While a switch box is ON, a pawl under its cover hooks beneath a fixed keeper, so the cover can't be opened. The keeper is this part.

- It is fixed to the inside of the box's 1.5 mm side wall. Measure from that wall's inner face, from the cover's underside, and along the wall from the pawl's pivot.
- The pivot is 17.5 mm from the wall, with a hub of 9 mm radius.
- The pawl's top is 5 mm below the cover. At ON its tip is 32 mm along and 5.9 mm from the wall. At OFF its edge is 17.5 mm from the wall, and the cover must lift freely.
- With the catch released, a 200 N pull on the handle, 379 mm from the hinge, lifts the pawl 273.5 mm from the hinge: 200 x 379 / 273.5 = 277 N.
- Indoors. Yearly need: 1,500.

The pawl must find a ledge at ON and miss it at OFF. A plain angle gives that ledge: an upright against the wall and a shelf reaching 14.5 mm from it. At ON the pawl's tip lies 8.6 mm under the shelf. At OFF the pawl clears its edge by 3 mm.

The keeper is 24 mm long and starts 15.5 mm along from the pivot, so the pawl's hub also passes it as the cover lifts.

It is 2.5 mm DC01, laser cut with one bend. With 277 N at the middle of the overlap, the upright bends under 277 x 9 mm = 2.5 N m, or 100 MPa over 24 x 2.5 mm. Sheet of 1.5 mm would see 2.8 times that. The shelf still fits the 5 mm above the pawl, with 1.2 mm below it and 1.3 mm above.

The upright's flat gives 15.5 mm of height for spot welds. The keeper is tumbled, spot welded to the wall while bare, then powder coated with the box.

The model, in FreeCAD:

```python
"""Keeper.

Y = 0 is the wall's inner face. Z = 0 is the shelf's underside, 3.8 mm below
the cover's. X = 0 is the keeper's middle, 27.5 mm along from the pawl's pivot.
"""

import math

import FreeCAD as App
import Part
from FreeCAD import Vector

FRAME_T = 2.5
KEEPER_L = 24

# The section of bent sheet
r = FRAME_T  # inside the bend
x = -KEEPER_L / 2
cy, cz = FRAME_T + r, -r  # centre of the bend


def bend(radius):
    """A quarter arc from the upright leg to the level one."""
    d = radius * math.sqrt(0.5)
    return Part.Arc(
        Vector(x, cy - radius, cz),
        Vector(x, cy - d, cz + d),
        Vector(x, cy, cz + radius),
    ).toShape()


outer = [
    Part.makeLine(Vector(x, 0, -18), Vector(x, 0, cz)),
    bend(r + FRAME_T),
    Part.makeLine(Vector(x, cy, FRAME_T), Vector(x, 14.5, FRAME_T)),
]
inner = [
    Part.makeLine(Vector(x, 14.5, 0), Vector(x, cy, 0)),
    bend(r),
    Part.makeLine(Vector(x, FRAME_T, cz), Vector(x, FRAME_T, -18)),
]
tip = Part.makeLine(Vector(x, 14.5, FRAME_T), Vector(x, 14.5, 0))
foot = Part.makeLine(Vector(x, FRAME_T, -18), Vector(x, 0, -18))

section = Part.Face(Part.Wire(outer + [tip] + inner + [foot]))
result = section.extrude(Vector(KEEPER_L, 0, 0))
Part.show(result)
```
